A swivelling finger rest sits on the head of a pipette's frame, and something must keep it from lifting off. The forefinger can push it up with 30 N while the thumb presses.

Zero is the frame's top bearing face, which reaches 10 mm radius. Above it the frame has a groove of 8.6 mm radius up to 1.3 mm, sloping out to 9 mm at 1.8 mm. The 9 mm crown ends in a chamfer at 5.5 mm. The rest's inner step lies at -0.4 mm, from 10.1 to 10.9 mm radius, with its wall outside that.

Inside the crown sits a calibration screw of 15 mm diameter. Shield its thread from drips, but leave its tool slots, out to 6.4 mm radius, within reach. The thumb button, 10.4 mm across at its foot, comes down to 6.8 mm. Fitting should take one push. Volume: 50,000 a year.

One push and 30 N of pull call for a snap ring in a springy, slippery plastic. Acetal suits both the snap and the rest turning against it.

A bead inside the ring stands in to 8.67 mm radius. Over the 9 mm crown it stretches by 0.33/8.67 = 3.8%, then drops into the groove. It is ramped on both sides, so it also strips off the mould's core.

The ring goes on with the rest in place, so it needs room to stretch. While the bead passes the crown, the outside grows by about 0.3 mm. At 10.8 mm radius it would meet the rest's wall after 0.1 mm and jam. The outside is therefore 10.5 mm in radius at the foot, 0.4 mm inside the wall.

It covers the rest's step from 10.1 to 10.5 mm, which is 26 mm², so 30 N averages 1.2 MPa. The ring sits on the frame's face, which leaves the rest 0.4 mm of end play to turn freely.

A roof closes in to 7.2 mm radius. It covers the screw's thread at 7.5 mm and leaves slots and button free. The pull-off force is to be tested.

CAD program (build123d, mm):

```python
"""Top ring."""

from build123d import *

PLAY = 0.1
FRAME_TOP = 94.5
CROWN_R = 9
JOURNAL_TOP = 89


def outline(*points):
    """A face through corners; a corner given as a list is a run of spline points."""
    runs = [p if isinstance(p, list) else [p] for p in points]
    edges = [Edge.make_spline([Vector(p) for p in run]) for run in runs if len(run) > 1]
    edges += [Edge.make_line(a[-1], b[0]) for a, b in zip(runs, runs[1:] + runs[:1])]
    return Face(Wire(edges))


def turn(*points, x=0, mode=Mode.ADD):
    """Revolves an outline of (radius, height) about an upright axis."""
    return revolve(Pos(x, 0) * (Plane.XZ * outline(*points)), Axis((x, 0, 0), (0, 0, 1)), mode=mode)


h = FRAME_TOP - JOURNAL_TOP + PLAY
with BuildPart() as ring:
    turn((CROWN_R, 0), (10.5, 0), (10.43, h + 1),  # leaves room to stretch inside the finger rest
         (9.2, h + 1.2), (7.2, h + 0.9),
         (7.2, h), (CROWN_R + 0.03, h), (CROWN_R + 0.07, 1.85),
         (CROWN_R - 0.33, 1.35), (CROWN_R - 0.33, 0.9))  # bead, ramped both ways

result = ring.part
```
